At the bottom of a hand sprayer, this piece connects the hose and keeps the plastic grip from sliding off. Taking the grip's lower end as zero, a 15 mm tube with an M15x1 thread comes 8 mm down out of the grip, whose end is 21.5 mm across with a 15.3 mm hole; the hose nut below has a 7/8-20 UNEF thread and reaches 7 mm up over the end that it is screwed on, which is to be 8 mm long with its thread relief and to have a flat face for a washer 20.6 mm outside and 9 mm inside. Water is at 8.6 bar and 82 °C, the hose may be tugged with 100 N, and it must be held with a spanner while the hose nut is tightened (3,000 a year).

Two threads meet in a short piece, so I put them end to end instead of one inside the other. The M15 hole for the tube takes the top 11 mm, and the outside hose thread starts where that hole ends. Below it only the 9 mm water bore runs through the threaded end, which leaves thick metal under the thread and a wide face for the washer.

Pressure over the washer's outside is 0.86 × 333 = 287 N, and with the tug that makes about 390 N, little for either thread.

The top is 23 mm across, wider than the grip's end, so it traps the grip when it is screwed up the tube. The hole is 3 mm deeper than the tube goes, so the tube can't bottom first. That also means that nothing seals at the tube's end, and the M15 thread is parallel: it must be screwed up with anaerobic sealant in the thread, or it leaks. Two flats, 21 mm apart and 9 mm long, take the spanner. Turned from brass bar and chromed.

The model, in CadQuery:

```python
"""Grip nipple."""

import cadquery as cq

HOSE_D, HOSE_PITCH = 22.2, 1.27  # 7/8-20 UNEF, pre-rinse hose ends
M15_D, M15_CORE = 15, 14  # M15X1
WATER_D = 9
TUBE_IN = 8
HOSE_THREAD = 8
NIPPLE_D, NIPPLE_H, NIPPLE_AF = 23, 11, 21

relief = round(3 * HOSE_PITCH + 0.4) / 2

piece = cq.Workplane("XY").circle(NIPPLE_D / 2).extrude(-NIPPLE_H).faces(">Z").edges().chamfer(0.3)

# An outside thread, with its lead-in and a relief at the shoulder.
piece = (
    piece.faces("<Z").workplane()
    .circle(HOSE_D / 2 - 0.7 * HOSE_PITCH).extrude(relief)
    .faces("<Z").workplane()
    .circle(HOSE_D / 2).extrude(HOSE_THREAD - relief)
    .faces("<Z").edges().chamfer(0.7 * HOSE_PITCH)
)

# An inside thread; its core hole goes on to the floor.
piece = (
    piece.faces(">Z").workplane().hole(WATER_D)
    .faces(">Z").workplane().hole(M15_CORE, TUBE_IN + 3)
    .faces(">Z").workplane().hole(M15_D, TUBE_IN + 1.5)
    .faces(">Z").edges(cq.selectors.RadiusNthSelector(0)).chamfer(0.3)
)

flats = (
    cq.Workplane("XY")
    .pushPoints([(NIPPLE_AF / 2 + 5, 0), (-NIPPLE_AF / 2 - 5, 0)])
    .rect(10, 30)
    .extrude(2 - NIPPLE_H)
)

result = piece.cut(flats)
```
